- Passes the push of a bell crank to the lever that tilts a hanging loudspeaker.
- Hardened 16 mm pins at both ends, parallel, 69 mm apart. Take the lower pin as datum.
- Both ends run in forks 25.4 mm wide. The lower fork's floor lies 21.8 mm below its pin, and the fork is 56 mm long; the upper fork's floor lies 32 mm from its pin.
- Against the crank it turns about 40°, slowly, under full load.
- Push 32.7 kN at the drive's rating, 39.3 kN if it stalls; pull about 7 kN when the column hangs straight.
- Rain reaches it, and nobody greases it.
- Make 400 a year.

This is a short strut, so bearing pressure matters more than buckling. It fills the forks at 25 mm thick, with 0.4 mm of side play. Over a 16 mm pin that gives 32,700 / (16 × 25) = 82 MPa. Bare aluminium would wear under that without grease, so both eyes are bored 18 mm for bronze bushes with a PTFE lining.

The ends are round with a 20 mm radius, which clears the lower fork's floor by 1.8 mm and leaves 11 mm of metal round each bush. The body keeps the same 40 mm width: 32,700 / (40 × 25) = 33 MPa, low for 6061-T6. A waist would save only grams and cost a longer cut.

Outline and both bores are milled in one set-up, which keeps the bores parallel and their 69 mm true. The piece is then faced to thickness.

The model, in CadQuery:

```python
"""Splay link, lying along x. The origin is midway between the pins, at half thickness; the lower pin is at x = -34.5."""

import cadquery as cq

SIDES = (-1, 1)
CRANK_R = 20
LINK_LENGTH, LINK_THICK, LINK_BUSH_D = 69, 25, 18

result = (
    cq.Workplane("XY")
    .slot2D(LINK_LENGTH + 2 * CRANK_R, 2 * CRANK_R)
    .extrude(LINK_THICK / 2, both=True)
    .cut(
        cq.Workplane("XY")
        .pushPoints([(s * LINK_LENGTH / 2, 0) for s in SIDES])
        .circle(LINK_BUSH_D / 2)
        .extrude(LINK_THICK / 2, both=True)
    )
)
```
